A screwdriving spindle of about 0.3 kg hangs on a small feed slide by this one part, which is taken off and refitted often. Take the spindle's axis and the midpoint between the slide's screws as datum, with x towards the bit. The spindle's body is 20 mm square from x = -75.8 to +28.2, its underside lies 10 mm below the axis, and it has M2 holes tapped 3.75 mm deep at x = -51.8, -19.8 and +14.2, y = ±7.6. The slide's vertical face stands 32.5 mm to the right of the axis, looking towards the bit. Its two M4 screws come through that face at x = ±9.5, 11.15 mm below the axis. The bit pushes back with up to 10 N along the axis, and peak torque is 75 mN m. The air is clean and dry; 300 a year.

Thrust on the axis acts 32.5 mm from the slide's face, so the M4 screws share a couple of 10 x 32.5 / 19 = 17 N each. Strength is no issue; alignment and durable threads are.

The bracket is milled from C45 plate and nickel plated. The M4 holes lie in the edge of a 7.7 mm plate with 1.85 mm of metal above and below. Steel holds a thread there through many refittings; aluminium would save some 90 g but would want inserts, for which there is little room.

A channel 20.2 mm wide locates the square body between 2.7 mm high lips, so the six M2 screws only clamp. Their 2.4 mm holes are free, and their heads sink into the 5 mm floor. The foot widens the plate only near the slide. Its edge is relieved by 2.5 mm between the screws, so that it seats on two pads.

The model, in CadQuery:

```python
"""Bracket.

x runs towards the bit and z up from the bracket's underside. The spindle's axis lies at y = 0, z = 15,
the midpoint between the slide's screws at x = 69.8, and the slide's face at y = -32.5.
"""

import cadquery as cq

M2_FREE, HEAD_ROOM = 2.4, 4.4  # hole and counterbore of a screw that only clamps what the channel locates
SQUARE = 20
AXIS_Z = 15
BOTTOM_Z = AXIS_Z - SQUARE / 2
BRACKET_T, RAIL_REAR, RAIL_W = 7.7, -7, 24
CHANNEL_W = SQUARE + 0.2
FOOT_REAR, FOOT_FRONT, FOOT_Y, FOOT_R = 54.7, 90, -32.5, 4
NOTCH_X, NOTCH_W, NOTCH_DEPTH, NOTCH_R = 69.8, 13.4, 2.5, 1.6
MOUNT_THREAD, MOUNT_CORE, MOUNT_SPAN, MOUNT_DEPTH, MOUNT_DRILL = 4, 3.3, 19, 8, 10.5  # two M4 holes for the feed slide
BRACKET_SCREWS = [(x, y) for x in (18, 50, 84) for y in (-7.6, 7.6)]  # from below
BRACKET_SEAT = 2.1
EDGE_BREAK = 0.3
MOUNT_XS = (NOTCH_X - MOUNT_SPAN / 2, NOTCH_X + MOUNT_SPAN / 2)
BRACKET_OUTLINE = [(RAIL_REAR, RAIL_W / 2, 0), (FOOT_FRONT, RAIL_W / 2, 0), (FOOT_FRONT, FOOT_Y, 0), (NOTCH_X + NOTCH_W / 2, FOOT_Y, 0), (NOTCH_X + NOTCH_W / 2, FOOT_Y + NOTCH_DEPTH, NOTCH_R),
                   (NOTCH_X - NOTCH_W / 2, FOOT_Y + NOTCH_DEPTH, NOTCH_R), (NOTCH_X - NOTCH_W / 2, FOOT_Y, 0), (FOOT_REAR, FOOT_Y, 0), (FOOT_REAR, -RAIL_W / 2, FOOT_R), (RAIL_REAR, -RAIL_W / 2, 0)]  # x, y, radius

lip = [(CHANNEL_W / 2, BOTTOM_Z), (CHANNEL_W / 2, BRACKET_T - EDGE_BREAK), (CHANNEL_W / 2 + 2 * EDGE_BREAK, BRACKET_T + EDGE_BREAK)]
channel = (
    cq.Workplane("YZ")
    .polyline([(side * y, z) for side in (1, -1) for y, z in lip[::side]])
    .close()
    .extrude(2 * FOOT_FRONT, both=True)
)

bracket = cq.Workplane("XY").polyline([(x, y) for x, y, _ in BRACKET_OUTLINE]).close().extrude(BRACKET_T)
for x, y, radius in BRACKET_OUTLINE:
    if radius:
        bracket = bracket.edges(cq.selectors.NearestToPointSelector((x, y, BRACKET_T / 2))).fillet(radius)

result = (
    bracket.faces("|Z").edges().chamfer(EDGE_BREAK)
    .cut(channel)
    .faces("<Z").workplane(origin=(0, 0, 0))
    .pushPoints(BRACKET_SCREWS)
    .cboreHole(M2_FREE, HEAD_ROOM, BRACKET_SEAT)
    .copyWorkplane(cq.Workplane("XZ", origin=(0, FOOT_Y, 0)))
    .pushPoints([(x, BRACKET_T / 2) for x in MOUNT_XS])
    .cboreHole(MOUNT_CORE, MOUNT_THREAD, MOUNT_DEPTH, MOUNT_DRILL)
)
```
